- Keeps three air muscles against the back of the right thigh, while they slide lengthwise beneath it.
- Datum: the thigh's axis at the strap's height.
- Thigh with muscles: about 155 mm across and 170 mm from front to back.
- Muscles: side by side, 40 mm wide and 12 mm thick, with their outer face 81 mm behind the axis and their middle 17 mm from it, toward the other leg.
- Muscles' anchor: aluminium, 46 mm wide, 10 mm thick and 26 mm long, in line with them and 8 mm below the strap's lower edge. In a deep squat its elastic tab lets it rise by about 100 mm.
- They pull with up to 205 N and turn by 8° under the strap, so they press outward with 205 × sin 8° = 29 N.
- The wearer puts it on and sets its height and tightness by hand.
- Sweat, washing, and sitting down on it.
- 60 a year.

At most 80 N pushes outward at the height worked out below, so comfort and a steady seat decide the width, not strength. I take 50 mm webbing, 1.5 mm thick. It is wide enough not to cut into the thigh, and thin enough to sit on.

The strap goes once round the leg and laps over its own start by about 72 mm. Hook and loop close the lap. Even if the whole 80 N pulled on it in shear, 72 by 50 mm would carry only 0.02 N/mm². The closure also lets the wearer set girth and height, with no buckle to press on the leg, but only within the lap: with half of it left, the strap opens by 36 mm.

It follows the thigh in long, easy curves, but turns with a 6 mm radius at one edge of the muscles. It then passes flat over them, drawn with a gap of 0.5 mm at its upper edge and 13 mm at its lower one, since they slope there. Once they pull, they close the gap and slide on the webbing. At a friction of about 0.3 that costs up to 0.3 × 80 = 24 N of their 205 N.

The anchor decides the height. Only 8 mm above it, a strap drawn tight over the muscles lies almost 4 mm inside the anchor's corner, which catches the strap's lower edge after 8 mm of travel. So I set the strap, and the datum with it, 94 mm higher than the brief has them, level with the left strap. Its lower edge is then 8 + 94 = 102 mm above the anchor, which rises by about 100 mm. That leaves only 2 mm, so the wearer may set the strap higher, but not lower. I ask the tights' designer for a stitched line at that edge, to show him the lowest place.

The leg is thicker up there: with the muscles and the end of the hip pad, the strap goes round about 185 mm across and 204 mm from front to back. That takes a blank of 696 mm, where the lower place would need 582. The muscles turn by 15° at this height, and by up to 8 + 15 = 23°, since no strap holds them lower down. They then press outward with up to 205 × sin 23° = 80 N instead of 29 N, which the webbing bears easily.

The blank is a plain band with 2 mm corners, cut by laser. It is limp, and takes its curves from the leg.

CAD program (build123d, mm):

```python
"""Right thigh strap."""

import math
from collections import namedtuple
from build123d import *

RIGHT = 1
LEFT = -1
WEBBING = 1.5
LAP_GAP = 0.2  # hook and loop between two layers
SCREW_HOLE = 4.5
THIGH_STRAP_W = 50
# Both straps sit at the same height, above the reach of the muscles' anchors
THIGH_STRAP = {RIGHT: [(-180, 103.5, 76), (-135, 97.5, 104), (-90, 90.5, 106), (-45, 96.5, 6), (0, 102, 88), (50, 100.5, 88), (90, 95.5, 72), (135, 97, 80)],
               LEFT: [(-180, 103.5, 76), (-135, 97.5, 104), (-90, 90.5, 106), (-45, 96.5, 6), (0, 102, 88), (50, 100.5, 88), (90, 95.5, 72), (135, 97, 80)]}
Pattern = namedtuple("Pattern", "blank thick bends place")
Bend = namedtuple("Bend", "start angle radius skew", defaults=[0])  # where it starts along the blank, its angle, its mean radius and its line's skew
Run = namedtuple("Run", "length bends place legs")


def facing(angle, distance, along=0, z=0):
    """A seat on an upright flat that faces angle degrees from the back toward the right. Its y points up, its z outward."""
    sin, cos = math.sin(math.radians(angle)), math.cos(math.radians(angle))
    return Plane((distance * sin + along * cos, along * sin - distance * cos, z), (cos, sin, 0), (sin, -cos, 0))


def corners(flats, start, end):
    """The corners (x, y, radius) of a band that lies along flats (angle, distance, radius of the next bend)."""
    points = [(*tuple(facing(*flats[0][:2], start).origin)[:2], 0)]
    for (a, p, radius), (b, q, _) in zip(flats, flats[1:]):
        turn = math.radians(b - a)
        points.append((*tuple(facing(a, p, (q - p * math.cos(turn)) / math.sin(turn)).origin)[:2], radius))
    return points + [(*tuple(facing(*flats[-1][:2], end).origin)[:2], 0)]


def unrolled(points):
    legs = [(Vector(a[:2]), Vector(b[:2]) - Vector(a[:2])) for a, b in zip(points, points[1:])]
    bends, stations = [], [0]
    for (_, before), (_, after), (*_, radius) in zip(legs, legs[1:], points[1:]):
        turn = math.atan2(before.cross(after).Z, before.dot(after))
        setback = radius * math.tan(abs(turn) / 2)
        bends.append(Bend(stations[-1] + before.length - setback, -math.degrees(turn), radius))
        stations.append(bends[-1].start + radius * abs(turn) - setback)
    start, heading = legs[0]
    place = Plane(start, heading, heading.cross(Vector(0, 0, 1)))
    return Run(stations[-1] + legs[-1][1].length, bends, place, [(s, a, way.normalized()) for s, (a, way) in zip(stations, legs)])


def on_blank(run, seat):
    """Where a seat's axis passes through the flat blank."""
    s, corner, way = max(run.legs, key=lambda leg: (round(leg[2].cross(Vector(0, 0, 1)).dot(seat.z_dir), 6), -(leg[1] - seat.origin).length))
    return s + (seat.origin - corner).dot(way), seat.origin.Z


def bend_line(bend):
    """A frame on the blank whose Y axis is the line where a bend starts."""
    return Pos(bend.start, 0) * Rot(0, 0, bend.skew)


def past(bend):
    """How a bend moves the flat that follows it."""
    line, pivot = bend_line(bend), Pos(0, 0, math.copysign(bend.radius, bend.angle))
    return line * pivot * Rot(0, -bend.angle, 0) * pivot.inverse() * Pos(-bend.radius * math.radians(abs(bend.angle)), 0, 0) * line.inverse()


def band(points, width, thick, corner=2, holes=()):
    """The pattern of a band of even width."""
    run = unrolled(points)
    with BuildSketch() as blank:
        RectangleRounded(run.length, width, corner, align=(Align.MIN, Align.CENTER))
        if holes:
            with Locations([on_blank(run, seat) for seat in holes]):
                Circle(SCREW_HOLE / 2, mode=Mode.SUBTRACT)
    return Pattern(blank.face(), thick, run.bends, run.place)


def lapped(flats, thick):
    """The corners of a strap that goes all round and laps over its own first bend."""
    (a, p, radius), (b, q, _) = flats[:2]
    over, turn = thick + LAP_GAP, math.radians(b - a)
    setback = radius * math.tan(turn / 2) + 6
    return corners([*flats, (a + 360, p + over, radius + over), (b + 360, q + over, 0)],
                   (q - p * math.cos(turn)) / math.sin(turn) - setback, (q * math.cos(turn) - p) / math.sin(turn) + setback)


def thigh_strap_pattern(side):
    return band(lapped(THIGH_STRAP[side], WEBBING), THIGH_STRAP_W, WEBBING)


side = RIGHT
pattern = thigh_strap_pattern(side)

blank, thick, bends, place = pattern
place, rest, solids = place.location, blank, []
before, beyond = (Face.make_rect(2000, 2000, Plane((x, 0, 0))) for x in (-1000, 1000))
for bend in [*bends, Bend(blank.bounding_box().max.X + 1, 0, 0)]:
    line, angle = bend_line(bend), bend.angle
    solids += [place * Pos(0, 0, -thick / 2) * Solid.extrude(f, (0, 0, thick)) for f in (rest & line * before).faces()]
    if angle:
        allowance, pivot, turned = bend.radius * math.radians(abs(angle)), Pos(0, 0, math.copysign(bend.radius, angle)), line.inverse() * blank
        spans = [(turned & Edge.make_line((x := allowance * k / 8, -500), (x, 500))).edges()[0].bounding_box() for k in range(9)]
        sections = [Face.make_rect(s.size.Y, thick, Plane((0, s.center().Y, 0), (0, 1, 0), (1, 0, 0))) for s in spans]
        if all(abs(s.min.Y - spans[0].min.Y) + abs(s.max.Y - spans[0].max.Y) < 1e-4 for s in spans):
            curve = Solid.revolve(sections[0], abs(angle), Axis(pivot.position, (0, -angle, 0)))
        else:
            curve = Solid.make_loft([pivot * Rot(0, -angle * k / 8, 0) * pivot.inverse() * f.outer_wire() for k, f in enumerate(sections)])
        solids.append(place * line * curve)
        place = place * past(bend)
        rest = (blank & line * Pos(allowance, 0) * beyond).face()
with BuildPart() as piece:
    add(solids)

result = piece.part
```
